Three planet gears, 24.7 mm across and 10 mm wide with a 0.5 mm washer on each side, orbit on a 30 mm circle below this carrier's face at z = 0; their pins have 4.5 mm ends, and a plate with three M3 screws on a 35 mm circle, midway between them, holds the far ends. The carrier turns a sun gear with a 16 mm bore from z = 6 to 23 through a 5 × 5 × 14 mm key centred at z = 14, while a 7.3 mm pinion must pass along its axis. A fixed 45 mm bore surrounds z = 0 to 5.4, and other gears come within 14 mm of the axis from z = 6.5; it carries 20 N m at 300 r/min in grease, and 800 are needed a year.

A stop puts 20 / (3 × 0.015) = 444 N on each pin, so each should be held at both ends. I make disc, posts and hub in one piece of 42CrMo4, turned from bar and then pocketed.

The disc is 44 mm across, 0.5 mm clear of the fixed bore, and 5 mm thick for the pressed pins. Three pockets of 13.2 mm radius clear the planets by 0.85 mm. They are 11.2 mm deep: gear, two washers and 0.2 mm of float. The posts between them take the M3 threads, with 1.7 mm of steel toward the pockets.

The hub is ground to 16.03 mm for a press fit in the sun. Its 8 mm bore lets the pinion through. The key slot is 3 mm deep and leaves only 1 mm to that bore, the thinnest place; torsion in the plain tube is 27 MPa, so there is margin for the slot.

The model, in build123d:

```python
"""Carrier. The first stage's carrier, keyed into the second sun. Origin: the face toward its planets."""

from math import cos, dist, radians, sin
from build123d import *

EDGE, FINE, LEAD_IN = 0.5, 0.3, 1.0  # chamfers
PRESS = 0.02
TIGHT = 0.03
PITCH = {2: 0.4, 2.5: 0.45, 3: 0.5, 4: 0.7, 5: 0.8, 6: 1.0}
MOUTH = 0.3  # chamfer of a tapped hole
RUN_OUT = 3  # pitches drilled below a blind thread
MAIN_BORE, MAIN_D, MAIN_W = MAIN_BEARING = (80, 100, 10)  # 6816, with C3 clearance for its pressed outer ring
SEAL_LAND, _, SEAL_W = MAIN_SEAL = (85, MAIN_D, 6)
PIN1_D, PLANET1_BORE, FACE1 = NEEDLES1 = (6, 9, 10)
PIN2_D, PLANET2_BORE, FACE2 = NEEDLES2 = (10, 13, 16)
WASHER1, WASHER2 = (PIN1_D, 12, 0.5), (PIN2_D, 16, 1)  # DIN 988
END_FLOAT = 0.1
PLANETS = 3
MODULE1 = 0.5
SUN1_TEETH = 12
PLANET1_TEETH = 48
ORBIT1 = MODULE1 * (SUN1_TEETH + PLANET1_TEETH) / 2
WINDOW1, WINDOW2 = FACE1 + 2 * (WASHER1[2] + END_FLOAT), FACE2 + 2 * (WASHER2[2] + END_FLOAT)
MAIN_GAP = 18  # between the main bearings
HUB_W = 57
BOLT_RELIEF = 4.5
COVER_T = 6
END_WEB = 5.4
CARRIER_D, CARRIER_T, CARRIER_RECESS, CARRIER_BORE, WINDOW1_R = 44, 5, 28, 8, 13.2
CARRIER_COLLAR, CARRIER_HUB, CARRIER_HUB_L = 22, 16, 16
LID_PCD = 35
LID_THREAD = 6.5
PIN1_END_D = 4.5
KEY_W = 5
KEY_L = 14
KEY_DEPTH = 3
SUN2_W = FACE2 + 1
HUB_Z = COVER_T  # the cover stands proud of the wheel
RIM_Z = HUB_Z + HUB_W
INNER_MAIN_Z = RIM_Z - BOLT_RELIEF - SEAL_W - MAIN_W
STAGE2_Z = INNER_MAIN_Z - MAIN_GAP / 2
POST_Z = STAGE2_Z - WINDOW2 / 2
CARRIER_Z = POST_Z - END_WEB


def broken(corners):
    """Corners (diameter, z) or (diameter, z, chamfer) of a turned section, as points (radius, z)."""
    points, out = [(c[0] / 2, c[1]) for c in corners], []
    for k, (corner, here) in enumerate(zip(corners, points)):
        if len(corner) == 2:
            out.append(here)
            continue
        for there in (points[k - 1], points[(k + 1) % len(points)]):
            share = corner[2] / dist(here, there)
            out.append(tuple(a + (b - a) * share for a, b in zip(here, there)))
    return out


def half_section(corners):
    """The half section of a turned piece, to revolve about Z."""
    with BuildSketch(Plane.XZ) as section:
        Polygon(*broken(corners), align=None)
    return section.sketch


def polar(radius, angle):
    return radius * cos(radians(angle)), radius * sin(radians(angle))


def circle_of(diameter, count, start=0):
    return [polar(diameter / 2, start + 360 * k / count) for k in range(count)]


def tapped(size, depth, blind=True):
    """The cutter of a tapped hole that goes down from z = 0."""
    core, drilled = size - PITCH[size], depth + RUN_OUT * PITCH[size]
    floor = [(core, -depth), (core, -drilled), (0, -drilled)] if blind else [(0, -depth)]
    with BuildPart() as cutter:
        revolve(half_section([(0, 0), (size + 2 * MOUTH, 0), (size, -MOUTH), (size, -depth), *floor]), Axis.Z)
    return cutter.part


def pin_seat(diameter, depth):
    """The cutter of a reamed hole with a lead-in, which goes down from z = 0."""
    with BuildPart() as cutter:
        revolve(half_section([(0, 0), (diameter + 2 * MOUTH, 0), (diameter, -MOUTH), (diameter, -depth), (0, -depth)]), Axis.Z)
    return cutter.part


HUB_FOOT = STAGE2_Z - SUN2_W / 2 - CARRIER_Z
CARRIER_SECTION = [
    (CARRIER_RECESS, -WINDOW1, FINE), (CARRIER_D, -WINDOW1, FINE), (CARRIER_D, CARRIER_T, FINE),
    (CARRIER_COLLAR, CARRIER_T), (CARRIER_COLLAR, HUB_FOOT), (CARRIER_HUB + TIGHT, HUB_FOOT),
    (CARRIER_HUB + TIGHT, HUB_FOOT + CARRIER_HUB_L, EDGE), (CARRIER_BORE, HUB_FOOT + CARRIER_HUB_L, LEAD_IN),
    (CARRIER_BORE, 0), (CARRIER_RECESS, 0)]
KEY_Z = HUB_FOOT + CARRIER_HUB_L / 2
LID_SCREWS = circle_of(LID_PCD, PLANETS, 60)

with BuildPart() as carrier:
    revolve(half_section(CARRIER_SECTION), Axis.Z)
    with BuildSketch():
        with PolarLocations(ORBIT1, PLANETS):
            Circle(WINDOW1_R)
    extrude(amount=-WINDOW1, mode=Mode.SUBTRACT)
    with PolarLocations(ORBIT1, PLANETS):
        add(pin_seat(PIN1_END_D - PRESS, CARRIER_T), rotation=(180, 0, 0), mode=Mode.SUBTRACT)
    with Locations(*[(x, y, -WINDOW1) for x, y in LID_SCREWS]):
        add(tapped(3, LID_THREAD), rotation=(180, 0, 0), mode=Mode.SUBTRACT)
    with BuildSketch(Plane.YZ.offset(CARRIER_HUB / 2 - KEY_DEPTH)):
        with Locations((0, KEY_Z)):
            SlotOverall(KEY_L, KEY_W, rotation=90)
    extrude(amount=KEY_W, mode=Mode.SUBTRACT)

result = carrier.part
```
